- Closes the underside of a welded box bracket that carries a robot arm out from a column.
- Side walls: 10 mm steel, 250 mm apart inside.
- Rear neighbour: a 10 mm plate rising at 43°, whose upper end meets this part's lower face.
- Front neighbour: a thick plate leaning 35° from upright, away from this part as it rises.
- Between these two, at the lower face: 286.9 mm.
- Load: the arm's weight pushes along the part with up to 3 kN.
- Welded from below, then painted. Quantity: 30 a year.

This is the compression side of the bracket, but the load is small: 3,000 N on 250 x 10 mm is 1.2 MPa. Thickness is therefore a matter of welding and stock. I take 10 mm S235, like the side walls, so that it comes from the same sheet and heats evenly with them.

The outline is a plain laser-cut rectangle, 286 x 250 mm. The width fills the space between the side walls. The length leaves about 0.4 mm at each end on the lower face, where the welder works. Both end neighbours lean away above that line, so square edges clear them and no bevel has to be cut.

CAD program (CadQuery, mm):

```python
"""Bracket belly."""

import cadquery as cq

FACING = 2  # milled off the front neighbour's outer face once the bracket is welded and stress-relieved
PLATE = 10
TILT = 35  # axis 1 below the level
FACE_X, FACE_Z, FACE_W, FACE_H, FACE_T, AXIS_UP = 1316, 1772, 270, 280, 25 - FACING, 25
FACE_LOW = -FACE_H / 2 - AXIS_UP
BASE = cq.Location((FACE_X, 0, FACE_Z), (0, 1, 0), TILT) * cq.Location((0, 0, AXIS_UP))  # x runs along axis 1
BRACKET_IN = FACE_W - 2 * PLATE
STRUT_X = 930
BELLY = (BASE * cq.Location((-FACE_T, 0, FACE_LOW))).toTuple()[0]
length = round(BELLY[0] - STRUT_X) - 1
width = BRACKET_IN
thickness = PLATE

result = cq.Workplane("XY").box(length, width, thickness, centered=(True, True, False))
```
